Background: the shoulder motor of a spray-booth robot sticks out sideways from the turret and must be enclosed in clean air. Distances run outward from the turret's machined face, along the shoulder axis.

Requirements:
- Enclose a motor 130 mm square that ends at 146 mm. Its plugs reach 94 mm from the axis, and their cables need room to bend.
- Seat on a round land, 303 mm outside and 256 mm inside, with eight M6 threads on a 280 mm circle. They are 45° apart, the first 4° below the forward direction. Pads 1 mm high round the threads carry the part; foam fills the gap.
- Nothing, screw heads included, may stand out beyond 310 mm across.
- Hold 10 mbar inside; stand knocks, overspray and solvent wiping.
- Come off without disturbing the motor.
- 150 a year, with cheap tooling.

A deep round pot does the job. At 10 mbar the air pushes it off with 1,000 Pa × 0.073 m² = 73 N, so casting and knocks set the wall, not pressure. I take 6 mm in A356, sand-cast, since a simple pattern suits 150 a year.

The pot is 304 mm across at the rim and reaches 169 mm from the turret's face. That leaves 17 mm behind the motor and at least 25 mm between its plugs and the nearest screw column for cables. The side tapers by 1.5° for draft and ends in a 32 mm chamfer.

A flange on the 280 mm circle would narrow the whole pot to under 270 mm. The screws lie in eight grooves in the side instead, 22 mm wide, with the wall carried round behind them. Each groove ends on a solid column, spot-faced 40 mm from the turret's face for an M6 × 50. The rim and the screw seats are faced and the holes drilled. The cover is then painted, but its rim stays bare, so that the pads earth it.

CAD program (CadQuery, mm):

```python
"""Shoulder cover, as it lies in the robot: x forward, y outward along the shoulder axis, z up.

The origin is on the floor, on the turret's own axis (J1); the turret's machined face is at y = 165.
"""

import math
import cadquery as cq

J2_X, J2_Z = 320, 615  # shoulder axis, from the J1 axis and the floor
DRAFT = 0.026  # 1.5 degrees
GAP = 1
SEAT = 20  # half the distance from the turret's face to the screw heads
CLEAR = 6.6
SPOT = 12

COVER_WALL = 6
RING = 152
BRACKET_FAR = 165
SHOULDER_EDGE, SHOULDER_END, SHOULDER_CHAMFER = 302, 334, 32
SCREW_RING = RING - 12
SCREW_SEAT = BRACKET_FAR + 2 * SEAT


def groove_outline(y, width, grow):
    """A groove's outline at y, open outward along x, moved outward by grow."""
    half = width / 2
    flare = math.atan2(4, 45 + half)
    centre = half - half * math.tan(math.pi / 4 - flare / 2)  # of the rounded corners, from the middle
    radius = half + grow
    mouth = centre + radius / math.cos(flare) + 45 * math.tan(flare)
    bend = (-radius * math.sin(flare), centre + radius * math.cos(flare))
    return (
        cq.Workplane("XZ", origin=(J2_X + SCREW_RING, y, J2_Z))
        .moveTo(45, -mouth)
        .lineTo(45, mouth)
        .lineTo(*bend)
        .tangentArcPoint((-radius, centre), relative=False)
        .lineTo(-radius, -centre)
        .tangentArcPoint((bend[0], -bend[1]), relative=False)
        .close()
        .val()
    )


def groove(width, start, end, grow=0):
    """The drafted groove in a cover's side that a screw lies in."""
    wires = [
        groove_outline(start, width, grow),
        groove_outline(end, width, grow + (end - start) * DRAFT),
    ]
    return cq.Workplane(obj=cq.Solid.makeLoft(wires, True))


def shoulder_shape(wall=0):
    rim = BRACKET_FAR + GAP - wall
    edge = RING - wall - (SHOULDER_EDGE - BRACKET_FAR) * DRAFT
    cover = (
        cq.Workplane("XY", origin=(J2_X, 0, J2_Z))
        .polyline([
            (0, rim),
            (RING - wall, rim),
            (edge, SHOULDER_EDGE - wall / 3),
            (edge - SHOULDER_CHAMFER + wall / 2, SHOULDER_END - wall),
            (0, SHOULDER_END - wall),
        ])
        .close()
        .revolve(360, (0, 0, 0), (0, 1, 0))
    )
    slot = groove(22, rim - 1 if wall else SCREW_SEAT + 2, SHOULDER_END + 1, wall)
    for angle in range(-4, 356, 45):
        cover = cover.cut(slot.rotate((J2_X, 0, J2_Z), (J2_X, -1, J2_Z), angle))
    return cover


def screw_holes(diameter, top, depth):
    return (
        cq.Workplane("XZ", origin=(J2_X, top, J2_Z))
        .polarArray(SCREW_RING, -4, 360, 8)
        .circle(diameter / 2)
        .extrude(depth)
    )


cover = (
    shoulder_shape()
    .cut(shoulder_shape(COVER_WALL))
    .cut(screw_holes(CLEAR, SCREW_SEAT + 1, 2 * SEAT + 2))
    .cut(screw_holes(SPOT, SCREW_SEAT + 4, 4))
)

result = cover
```
